One part must hold the three servos of a desk robot in line, inside its torso. Datum: neck axis at the neck servo's tab seat; x sideways, y backward, z up; mm.
- Neck servo: shaft up on the axis; case 22.8 × 12.2, 15.9 deep, from y −16.7 to 6.1; tab holes at y −19.2 and 8.6, tabs 2.5 thick. Its lead leaves the end of the case. Stall 0.18 N m.
- Two shoulder servos: shafts outward at z −13, tab seats at x ±32.2; case 23.1 × 11.7, 15 deep, from z −7.2 to −30.3; tab holes at z −5 and −32.4, tabs 1.5 thick. Stall 0.117 N m each.
- All tab screws are 2 × 8.
- Torso back: pads at y 11.5 for 2.9 × 9.5 screws, at (x ±16, z 4.5) and (±24, −42); 3 mm pins at (±35.5, −13), standing out 3.5.
- Two bundles of leads rise to the turning head near x ±8 and need strain relief.
- It must come out forward. 100 a year, indoors.

An arch suits three shafts that point up, left and right: the neck servo hangs in the bridge, and each leg carries a shoulder servo. Legs and the saddle under the neck servo are 7 mm thick, so the 2 × 8 screws get 6.5 and 5.5 mm of thread. Elsewhere the bridge is 4 mm. The saddle runs forward to y −24 to reach the front tab screw.

The neck servo's window is 24 mm long, 1.2 more than the case, which lets the lead pass beside it as the servo goes in.

Four ears, 3 mm thick, meet the pads, and two lugs take the pins, level with the shoulder shafts. Both shoulders stalling together give 0.234 N m; over the 46.5 mm between upper and lower ears that is 5 N. Eyes beside the upper ears take cable ties for the leads.

It is printed in PETG, lying on its back, so that the layers run round the arch and not across its legs.

The model, in CadQuery:

```python
"""Servo frame. A bridge that carries the neck servo in its middle and a shoulder servo in each leg; origin on the neck servo's seat. Heights among the constants and places count from the floor under the robot, 143 mm below that seat; on_frame brings them to the origin."""

import math
import cadquery as cq

THIN_WALL = 2.0  # here the radius of the arch's inner corners
FIT = 0.2  # a side, where pieces are pushed or glued together
RUN = 0.3  # a side, where a piece lies free in a pocket
LEAD_IN = 0.5
FAR = 100  # reaches beyond the frame
SHOULDER_Z = 130
SHELL_SCREW = (2.9, 9.5)
SERVO_SCREW = (2, 8)
GRIP = 3  # under the head of a shell screw
DOWEL_D = 3
SERVO_L = 23.1
SERVO_W = 11.7
SERVO_DOWN = 15
SERVO_TAB_T = 1.5
SERVO_HOLE_PITCH = 27.4
SERVO_MID = (SERVO_W - SERVO_L) / 2
SERVO_PLAY = 0.25
GEARED_L = 22.8
GEARED_W = 12.2
GEARED_DOWN = 15.9
GEARED_HOLE_PITCH = 27.8
GEARED_MID = (GEARED_W - GEARED_L) / 2
NECK_SERVO_Z, SHOULDER_SERVO_X = 143, 32.2
FRAME_FRONT, FRAME_BACK, FRAME_NOSE, FRAME_FOOT = -9, 11.5, -24, 106.5
FRAME_BRIDGE, FRAME_LEG, FRAME_SADDLE_W = 4, 7, 18
FRAME_EARS, FRAME_EAR_D = [(16, 147.5), (24, 101)], 9  # x, z
FRAME_DOWEL, FRAME_DOWEL_SINK, FRAME_LUG = (35.5, SHOULDER_Z), 3.5, (7, 5.2)  # x, z; depth in the frame; diameter and thickness of its lug
TIE_AT = (8.3, 147)
TIE_BAR = 3.6
TIE_STRAP = (2.5, 1)
SERVO_CORE_D = 1.2


def both_sides(points):
    return [(side * x, z) for x, z in points for side in (1, -1)]


def bore(d, depth, lead=LEAD_IN):
    """A hole down from z = 0, with a lead-in."""
    profile = [(0, 0), (d / 2 + lead, 0), (d / 2, -lead), (d / 2, -depth), (0, -depth)]
    return cq.Workplane("XZ").polyline(profile).close().revolve(360, (0, 0, 0), (0, 1, 0))


def pilot(screw, grip):
    """The hole in which a screw forms its thread; the head bears on z = 0."""
    d, length = screw
    return bore(0.8 * d, length - grip + 1, 0.12 * d).translate((0, 0, -grip))


on_frame = (0, 0, -NECK_SERVO_Z)
back = cq.Workplane("XZ", origin=(0, FRAME_BACK, 0))  # extrudes towards the front

arch_h = NECK_SERVO_Z - FRAME_FOOT
arch_depth = FRAME_BACK - FRAME_FRONT
opening = (
    back.moveTo(0, NECK_SERVO_Z - FRAME_BRIDGE - FAR / 2)
    .rect(2 * (SHOULDER_SERVO_X - FRAME_LEG), FAR)
    .extrude(arch_depth)
)
frame = (
    back.moveTo(0, NECK_SERVO_Z - arch_h / 2)
    .rect(2 * SHOULDER_SERVO_X, arch_h)
    .extrude(arch_depth)
    .cut(opening)
    .edges("|Y")
    .edges(">>Z[-2]")
    .fillet(THIN_WALL)
)
frame = frame.union(
    back.moveTo(0, NECK_SERVO_Z - FRAME_LEG / 2)
    .rect(FRAME_SADDLE_W, FRAME_LEG)
    .extrude(FRAME_BACK - FRAME_NOSE)
)

(x0, z0), (x1, z1) = FRAME_EARS
ear_dx, ear_dz = GRIP / 2, GRIP + 1
frame = frame.union(
    back.pushPoints(both_sides([(x0, z0 - GRIP / 2)]))
    .slot2D(GRIP + FRAME_EAR_D, FRAME_EAR_D, 90)
    .extrude(GRIP)
)
for side in (1, -1):
    frame = frame.union(
        back.pushPoints([(side * (x1 + ear_dx), z1 + ear_dz)])
        .slot2D(
            2 * math.hypot(ear_dx, ear_dz) + FRAME_EAR_D,
            FRAME_EAR_D,
            side * math.degrees(math.atan2(ear_dz, ear_dx)),
        )
        .extrude(GRIP)
    )

# lug with an eye for a cable tie
inner, (width, thick) = TIE_AT[0] - TIE_BAR / 2, TIE_STRAP
lug_h = z0 + FRAME_EAR_D / 2 - NECK_SERVO_Z
frame = frame.union(
    back.pushPoints(both_sides([((inner + x0) / 2, NECK_SERVO_Z + lug_h / 2)]))
    .rect(x0 - inner, lug_h)
    .extrude(GRIP)
)
frame = frame.cut(
    back.pushPoints(both_sides([(inner + TIE_BAR + thick / 2 + RUN, TIE_AT[1])]))
    .rect(thick + 2 * RUN, width + 2 * RUN)
    .extrude(GRIP)
)

# lugs for the dowels, level with the shoulders
frame = frame.union(
    back.pushPoints(both_sides([(SHOULDER_SERVO_X, SHOULDER_Z)]))
    .slot2D(2 * (FRAME_DOWEL[0] - SHOULDER_SERVO_X) + FRAME_LUG[0], FRAME_LUG[0])
    .extrude(FRAME_LUG[1])
)
dowel_hole = bore(DOWEL_D + FIT, FRAME_DOWEL_SINK + FIT).rotate((0, 0, 0), (1, 0, 0), -90)
for x, z in both_sides([FRAME_DOWEL]):
    frame = frame.cut(dowel_hole.translate((x, FRAME_BACK, z)))

# the neck servo's lead passes this window beside the case
frame = frame.cut(
    cq.Workplane("XY", origin=(0, GEARED_MID, NECK_SERVO_Z))
    .rect(GEARED_W + 2 * SERVO_PLAY, GEARED_L + SERVO_CORE_D)
    .extrude(-GEARED_DOWN)
)
for way in (1, -1):
    y = GEARED_MID + way * GEARED_HOLE_PITCH / 2
    frame = frame.cut(pilot(SERVO_SCREW, 0).translate((0, y, NECK_SERVO_Z)))

for side in (1, -1):
    frame = frame.cut(
        cq.Workplane("XY")
        .box(SERVO_DOWN, SERVO_W + 2 * SERVO_PLAY, SERVO_L + 2 * SERVO_PLAY)
        .translate((side * (SHOULDER_SERVO_X - SERVO_DOWN / 2), 0, SHOULDER_Z + SERVO_MID))
    )
    tab_hole = pilot(SERVO_SCREW, SERVO_TAB_T).rotate((0, 0, 0), (0, 1, 0), side * 90)
    for way in (1, -1):
        x = side * (SHOULDER_SERVO_X + SERVO_TAB_T)
        z = SHOULDER_Z + SERVO_MID + way * SERVO_HOLE_PITCH / 2
        frame = frame.cut(tab_hole.translate((x, 0, z)))

# clearance holes for the shell screws
frame = frame.cut(
    back.pushPoints(both_sides(FRAME_EARS)).circle(SHELL_SCREW[0] / 2 + FIT).extrude(GRIP)
)

result = frame.translate(on_frame)
```
